For shipping, or while a load is fitted, a linear slide is locked by an M4 screw in its moving plate, which squeezes this part against that plate's flank under an 8 mm washer. With y along the travel from mid-slide and z up from the underside, the screw lies at z 10.6 mm and travels +13/−14 mm; the moving plate starts at z 6.3, and the fixed base below it offers two M1.6 threads at y ±7.5, z 2.6, with shim washers that set the part 0.04 to 0.09 mm clear of the moving plate. Once released it must spring back to that gap; locked, it holds 28 N along y, and it stays between z 0 and z 20, works at 1e-7 mbar and is needed 600 times a year.

The part has to bend through a gap of less than 0.1 mm when the screw is tightened, and come back by itself. It is a flat piece of 0.5 mm stainless spring steel 301, laser cut. Bending force grows with the cube of thickness, so 1 mm strip would take eight times the force to close the same gap.

The slot is 4.5 mm wide and 32.5 mm long overall. A 4 mm screw can run 14.25 mm each way in it, so the slide can be locked anywhere in its travel and still has 0.25 mm to spare at the −14 mm end. The plate is 39 mm long, which leaves 3.25 mm of metal beyond each end of the slot. Its upper edge at z 17 backs the whole washer, which reaches z 14.6.

Two 1.8 mm holes take the base screws. The lower edge stands 0.8 mm above the slide's underside, so it cannot touch the mounting surface, and 0.9 mm of metal remains below the holes. The upper corners are cut off at 3.5 mm.

The part in CadQuery (millimetres):

```python
"""Lock plate, drawn flat: X is the slide's y, Y is its z (0 at the slide's underside), and Z points out from the slide, with 0 on the face towards it."""

import cadquery as cq

CLEAR = {1.6: 1.8, 2.5: 2.9, 3: 3.4, 4: 4.5, 6: 6.5}
CORNER = 1
BACK = 14
LOCK_L, LOCK_T, LOCK_LOW, LOCK_TOP, LOCK_CORNER = 39, 0.5, 0.8, 17, 3.5
LOCK_Z, LOCK_SLOT, LOCK_SCREW_Y, LOCK_SCREW_Z = 10.6, 2 * BACK, 7.5, 2.6

plate = (
    cq.Workplane("XY")
    .box(LOCK_L, LOCK_TOP - LOCK_LOW, LOCK_T, centered=(True, False, False))
    .translate((0, LOCK_LOW, 0))
    .edges("|Z and >Y")
    .chamfer(LOCK_CORNER)
    .edges("|Z")
    .fillet(CORNER)
)

openings = (
    cq.Workplane("XY")
    .pushPoints([(0, LOCK_Z)])
    .slot2D(LOCK_SLOT + CLEAR[4], CLEAR[4])
    .pushPoints([(-LOCK_SCREW_Y, LOCK_SCREW_Z), (LOCK_SCREW_Y, LOCK_SCREW_Z)])
    .circle(CLEAR[1.6] / 2)
    .extrude(LOCK_T)
)

result = plate.cut(openings)
```
